An air cylinder of 100 mm bore stands upright in a sack gripper, rod down, and the gripper's sheet-steel housing hangs on its front cap. Design the piece that joins the two. From the rod's axis, the cap is 112 square, has four M10 threads on an 89 mm square, and a round collar 55 across that sticks out 38 downward. The housing offers two upright 5 mm sheets, whose inner faces stand 60 mm on either side of the axis. When the jaws reach their open stop, the cylinder pulls away from this piece with 4.7 kN. The cylinder must come off for service. Dusty surroundings; 120 a year.

This is a flat plate, welded between the two sheets and screwed up to the cap from below, so that the cylinder unbolts while the plate stays. At 120 square it fills the gap, and the cap keeps 4 mm of air on each side.

The pull is shared by four M10 screws, 1.2 kN each. Between the screws and the welded edges the lever is 15.5 mm. In 8 mm S235 the weakest section, through the centre hole, has 64.6 × 8² / 6 = 689 mm³, and 2.36 kN × 15.5 mm / 689 mm³ gives 53 MPa.

One laser cut makes all of it. The centre hole is 55.4, close enough for the collar to place the cylinder. The screw holes are 11, which leaves them loose enough not to fight the collar. The corners are rounded by 5.

CAD program (build123d, mm):

```python
"""Cylinder plate."""

from build123d import *

WELD_PLAY = 0.4  # of the centre hole round the cylinder's collar, which is not welded and slides out
CORNER_R = 10  # this plate's corners take half of it
LIFT = dict(bore=125, stroke=800, travel=400, base=160, shoulder=65, barrel=133, square=140, cap=54, ties=110, screw=12, collar=60, nose=45, rod=32, thread=27, pitch=2, thread_l=54)
CLAMP = dict(bore=100, stroke=600, travel=125, base=138, shoulder=51, barrel=107, square=112, cap=48, ties=89, screw=10, collar=55, nose=38, rod=25, thread=20, pitch=1.5, thread_l=40)
LIFT["body"], CLAMP["body"] = (size["base"] + size["stroke"] for size in (LIFT, CLAMP))
MOUNT = 120
MOUNT_T = 8
MOUNT_HOLE = 11
hole = CLAMP["collar"] + WELD_PLAY

with BuildPart() as plate:
    with BuildSketch():
        RectangleRounded(MOUNT, MOUNT, CORNER_R / 2)
    extrude(amount=MOUNT_T)
    Hole(hole / 2)
    with GridLocations(CLAMP["ties"], CLAMP["ties"], 2, 2):
        Hole(MOUNT_HOLE / 2)

result = plate.part
```
